A toy robot's hand turns at the wrist when a child twists it, and must stay where it is left. It carries nothing. The forearm's cuff closes round it from two halves. Measured back from the cuff's end face, a lip with a 16.6 mm opening is 1.6 mm thick; behind it is a room about 21 mm across; and at 4.1 mm a wall 1.5 mm thick has a 4.2 mm hole. A rubber ring for a 4 mm pin, of 1.5 mm cord, is to sit against that wall, squeezed to between 1.1 and 1.3 mm. At 100,000 a year, it should look like a hand with fingers and a thumb, and have no sharp edges.

The ring can only brake the wrist if something presses on it, so the hand has a flange behind the lip. It is 18.8 mm across, overlaps the opening by 1.1 mm all round, and its back lies 3 mm from the end face. That leaves 1.1 mm for the ring, and 1.3 mm once it has pushed the flange forward against the lip. A 4 mm pin carries the ring and turns in the wall's hole, so the hand is guided at two places.

In front, a neck of about 16.5 mm fills the opening. From it rise a block of fingers, 13.4 mm long, and a thumb of 11 mm, with a gap of 3.4 mm between them. Tips and edges are rounded.

It is an ABS moulding that parts at the flange. Solid fingers would sink and cool slowly, so the core hollows both from behind, over about half their length.

CAD program (CadQuery, mm):

```python
"""Hand. Along z from the cuff: the fingers on +x, the thumb on -x."""

import math
import cadquery as cq

DRAFT = 0.6
WALL = 1.5
LEAD_IN = 0.3
ARM_PIN_D = 4
RING_GAP = 1.1
HAND_D, FINGER_L, THUMB_L, FINGER_GAP = 16.4, 13.4, 11, 3.4

HAND_NECK = 1.8
HAND_FLANGE = 1.2
HAND_BACK = HAND_NECK + HAND_FLANGE


def finger_room(way, length):
    r, inner, half = HAND_D / 2 - 1.2, FINGER_GAP / 2 + 1.6, 9.2 / 2
    outer = math.sqrt(r**2 - half**2)
    return (
        cq.Workplane("XY", origin=(0, 0, -HAND_BACK - 0.2))
        .moveTo(way * inner, -way * half)
        .lineTo(way * outer, -way * half)
        .threePointArc((way * r, 0), (way * outer, way * half))
        .lineTo(way * inner, way * half)
        .close()
        .extrude(length * 0.55 + HAND_BACK + 0.2, taper=7)
    )


gap = FINGER_GAP / 2
pin_r = ARM_PIN_D / 2
pin_tip = -HAND_BACK - RING_GAP - WALL
flange_r = HAND_D / 2 + 1.2
neck_r = (HAND_D + 0.1) / 2
neck_top_r = neck_r - (HAND_NECK + 0.3) * math.tan(math.radians(DRAFT))

# pin with a chamfered tip, flange and neck
hand = (
    cq.Workplane("XZ")
    .polyline([
        (0, pin_tip),
        (pin_r - LEAD_IN, pin_tip),
        (pin_r, pin_tip + LEAD_IN),
        (pin_r, -HAND_BACK),
        (flange_r, -HAND_BACK),
        (flange_r, -HAND_NECK),
        (neck_r, -HAND_NECK),
        (neck_top_r, 0.3),
        (0, 0.3),
    ])
    .close()
    .revolve(360, (0, 0, 0), (0, 1, 0))
)

for way, length, tip in ((1, FINGER_L, 13.4), (-1, THUMB_L, 7.4)):
    side = (
        cq.Workplane("YZ")
        .polyline([(-HAND_D / 2 - 0.2, 0.3), (HAND_D / 2 + 0.2, 0.3), (tip / 2, length), (-tip / 2, length)])
        .close()
        .extrude(10, both=True)
        .edges("|X and >Z")
        .fillet(2.2)
    )
    finger = (
        cq.Workplane("XZ")
        .polyline([(way * x, z) for x, z in ((gap, 0.3), (HAND_D / 2 + 0.6, 0.3), (gap + 4.9, length * 0.6), (gap + 3.3, length), (gap + 0.15, length))])
        .close()
        .extrude(10, both=True)
        .intersect(side)
    )
    finger = (
        finger.edges()
        .filter(
            lambda e: e.Center().z > 1
            and e.BoundingBox().xlen < 2.6
            and (e.Center().z > length * 0.65 or abs(e.Center().x) < gap + 0.2)
        )
        .fillet(0.7)
    )
    round_limit = cq.Workplane("XY", origin=(0, 0, 0.3)).circle(HAND_D / 2).extrude(14 - 0.3, taper=1)
    hand = hand.union(finger.intersect(round_limit)).cut(finger_room(way, length))

result = hand
```
